Please design the cable-room door of a 10 kV cubicle; 120 a year. Origin: middle of the cubicle's foot, with depths forward of its front flanges.

A fault arc would push the door outward, so both upright edges must hold it, not the lock alone. The 2 mm flanges have eight openings a side at x = ±346, each 44 high, the lowest centred at 100, then every 150. Those on the left are slots 6 wide; those on the right are open toward the middle.

The hinge axis is at x = 355, 26 forward, with hinges at 150 and 1088. It allows a lift of 11, then a 120° swing. One person lifts the door by a handle at 850, with under 200 N. A quarter-turn lock sits at (-310, 619). Its barrel is 22 across, its cam goes in by a slot whose lower end is centred 32 below, and a 4.8 mm tapping screw holds it 58 below.

Above the door is an 8 mm front panel, lower edge at 1238. A sprung 10 mm pin at (144, 1252) must be held in, its tip 18 forward, while the door is shut. As the door opens, an ear of the earthing lever stands to the left of the pin, 25.5 to 33.5 forward; at a height of 1266 its edge is at x = 141.5. A guard begins at 1276.

An arc loads the whole face: every 10 kPa is 0.694 x 1.228 x 10,000 = 8.5 kN. I spread that over sixteen hooks, about 530 N each, and let the door's own weight engage them.

The door is a tray of 2 mm S235, 20 mm deep, laser-cut and folded. The hooks are cut in one with the side folds, so they need no welds. Lowered, each hook reaches 9 mm down behind the flange. Raised 11 mm, it clears the opening's lower edge by 2 mm. The face weighs 0.694 x 1.228 x 15.7 = 13.4 kg. With folds, hooks, handle, lock and hinge halves the door is about 15 kg, or 147 N, which one person can lift within the 200 N.

The top fold is only 11.5 mm deep, so that it rises in front of the 8 mm panel. The side folds are full depth and end at 1227; they meet the panel's lower edge after 11 mm and stop the lift.

A tab 18 mm wide stands up from the face to 1255 and holds the sprung pin in. Raised, it is still 10 mm below the guard. It begins at the pin's axis, so it bears on only half of the pin, but it passes the earthing lever's ear with 2 mm to spare.

The part in FreeCAD (millimetres):

```python
"""MV door. Its sixteen hooks drop behind the sides' flanges and hold it against an arc: it is lifted before it swings. The tab on its top edge holds the sprung pin in.
The origin is in the middle of the cubicle's foot, but level with the door's outer face: y runs inward, and the front of the flanges is at y = 20."""

import FreeCAD as App
import Part
from FreeCAD import Vector

SHEET_PILOT = 3.6
SMALL_HINGE_R = 6
CASE_T = 2
CASE_FLANGE = 40
CASE_DOOR_T = 20
CASE_BEND = 3
CAM_L = 32
CASE_LOCK_SCREW = 58
MV_W = 750
MV_DOOR_TOP = 1238
DOOR_LIFT = 11
DOOR_HOOK = (16, 30)
DOOR_HOOK_Z = [MV_DOOR_TOP / 2 + (k - 3.5) * 150 for k in range(8)]
FRONT_T = 8
DOOR_BOLT_AT = (144, 1252)
DOOR_TAB = (144, 162)


def pair(apart, middle=0):
    return [middle - apart / 2, middle + apart / 2]


def slot(x, low, high, w, t):
    """An upright slot through a sheet on y = 0, with its end centres at low and high."""
    r = w / 2
    edges = [
        Part.LineSegment(Vector(x + r, 0, low), Vector(x + r, 0, high)).toShape(),
        Part.Arc(Vector(x + r, 0, high), Vector(x, 0, high + r), Vector(x - r, 0, high)).toShape(),
        Part.LineSegment(Vector(x - r, 0, high), Vector(x - r, 0, low)).toShape(),
        Part.Arc(Vector(x - r, 0, low), Vector(x, 0, low - r), Vector(x + r, 0, low)).toShape(),
    ]
    return Part.Face(Part.Wire(edges)).extrude(Vector(0, t, 0))


def block(xs, ys, zs):
    return Part.makeBox(xs[1] - xs[0], ys[1] - ys[0], zs[1] - zs[0], Vector(xs[0], ys[0], zs[0]))


def rounded_block(w, ys, length, r):
    """A block centred on the z axis, with its two long edges at the low y rounded."""
    s = block(pair(w), ys, pair(length))
    edges = [e for e in s.Edges if abs(e.CenterOfMass.y - ys[0]) < 0.01 and abs(e.CenterOfMass.z) < 0.01]
    return s.makeFillet(r, edges)


def fold(w, depth, length, t, r):
    """A strip of thickness t along z, with its face on y = 0 and both sides bent toward +y with inside radius r."""
    outside = rounded_block(w, (0, depth), length, r + t)
    return outside.cut(rounded_block(w - 2 * t, (t, depth), length, r))


def tray(w, h, depth, t, middle, r):
    """A sheet with its face on y = 0 and four edges folded toward +y; the corners are relieved."""
    relief = 3 * t + 2 * r
    sides = fold(w, depth, h - relief, t, r)
    ends = fold(h, depth, w - relief, t, r).rotated(Vector(0, 0, 0), Vector(0, 1, 0), -90)
    return sides.fuse(ends).removeSplitter().translated(Vector(0, 0, middle))


def case_lock(w, top):
    return 65 - w / 2, top / 2


def case_door_width(w):
    return w - CASE_FLANGE - 2 * SMALL_HINGE_R - 4


def case_door(w, top):
    door = tray(case_door_width(w), top - 10, CASE_DOOR_T, CASE_T, top / 2, CASE_BEND)
    x, z = case_lock(w, top)
    door = door.cut(slot(x, z - CAM_L, z, 22.5, CASE_T))
    return door.cut(Part.makeCylinder(SHEET_PILOT / 2, CASE_T, Vector(x, 0, z - CASE_LOCK_SCREW), Vector(0, 1, 0)))


top, (deep, high), edge = MV_DOOR_TOP - 5, DOOR_HOOK, case_door_width(MV_W) / 2
throat, tip, nose = CASE_DOOR_T + CASE_T + 0.5, CASE_DOOR_T + deep, 1 - DOOR_LIFT - high / 2
hook = [(CASE_DOOR_T, high / 2), (CASE_DOOR_T, -high / 2), (throat, -high / 2), (throat, nose + 3), (throat + 2, nose), (tip, nose), (tip, high / 2)]

hooks = []
for x in (-edge, edge - CASE_T):
    for level in DOOR_HOOK_Z:
        points = [Vector(x, y, level + z) for y, z in hook]
        hooks.append(Part.Face(Part.makePolygon(points + points[:1])).extrude(Vector(CASE_T, 0, 0)))

door = case_door(MV_W, MV_DOOR_TOP).multiFuse(hooks).removeSplitter()
door = door.cut(block(pair(MV_W), (CASE_DOOR_T - FRONT_T - 0.5, CASE_DOOR_T), (top - CASE_T, top)))
door = door.cut(block((DOOR_TAB[0] - 4, DOOR_TAB[1] + 4), (0, CASE_DOOR_T), (top - 8, top)))
door = door.fuse(block(DOOR_TAB, (0, CASE_T), (top - 8, DOOR_BOLT_AT[1] + 3)))

result = door.removeSplitter()
Part.show(result)
```
